- Needed: 5 million a year, fed and fitted automatically.
- Purpose: keep a soft porous disc down on its seat in the bore of a spin filter column, and show the column's type by colour.
- Bore, measured up from the disc's seat: 6.90 mm at the seat, widening evenly to 7.25 mm at 19.9 mm. Entry is from the wide end.
- Disc: 2 mm thick, fills the bore. Its rim rests on a ledge that runs inward to 4.6 mm diameter. The retainer's underside must end 1.95 mm above the seat.
- Sample flows through to the disc; the retainer may take up at most 0.05 ml of the space.
- Spins at up to 20,000 x g, directed toward the seat.
- Wetted by water, salt buffers and ethanol, 4 to 40 °C. Nothing may leach from the joint.

With no glue allowed near the sample, friction has to hold this piece. I make it 7.05 mm across, which is 0.07 to 0.10 mm tight at its final height. In the wide part of the bore it is loose and drops in. Spinning drives it toward the disc. Only if water also stands under it does the lighter polypropylene lift, with about 0.6 N at 20,000 x g, which friction must hold.

It is injection moulded in medical polypropylene with violet masterbatch for the colour code.

The 5.4 mm bore leaves 23 mm² of disc open. The end face lies wholly above the ledge, so it squeezes the disc's rim by 0.05 mm against solid support. At 2 mm high the ring takes up about 0.03 ml.

Both ends are alike, each with a 0.2 mm lead-in, so a feeder need not turn it over. A waist 0.05 mm deep a side separates two gripping lands. The tool parts there, which keeps flash off the lands, but each land must strip past the waist's 0.05 mm undercut. The outside must be held to about 0.02 mm, since the whole fit is only 0.1 mm.

The part in build123d (millimetres):

```python
"""Ring. The same both ways up. z = 0 is its underside, 1.95 mm above the disc's seat once fitted."""

from math import radians, tan
from build123d import *

DRAFT = 1  # degrees, on short walls
RING_D, RING_H, RING_BORE = 7.05, 2, 5.4  # 0.1 tight in the bore; the spin drives it toward its seat
WAIST_H, WAIST_DEPTH = 0.5, 0.05  # parts the ring's two lands
RING_LEAD = 0.2


def lean(height):
    """What a wall of this height loses to draft."""
    return height * tan(radians(DRAFT))


r, middle = RING_D / 2, RING_H / 2
land_top = middle - WAIST_H / 2
with BuildPart() as ring:
    with BuildSketch(Plane.XZ):
        Polygon((RING_BORE / 2 + lean(middle), 0), (r - RING_LEAD, 0), (r - lean(land_top - RING_LEAD), RING_LEAD),
                (r, land_top), (r - WAIST_DEPTH, middle), (RING_BORE / 2, middle), align=None)
    revolve(axis=Axis.Z)
    mirror(about=Plane.XY.offset(middle))

result = ring.part
```
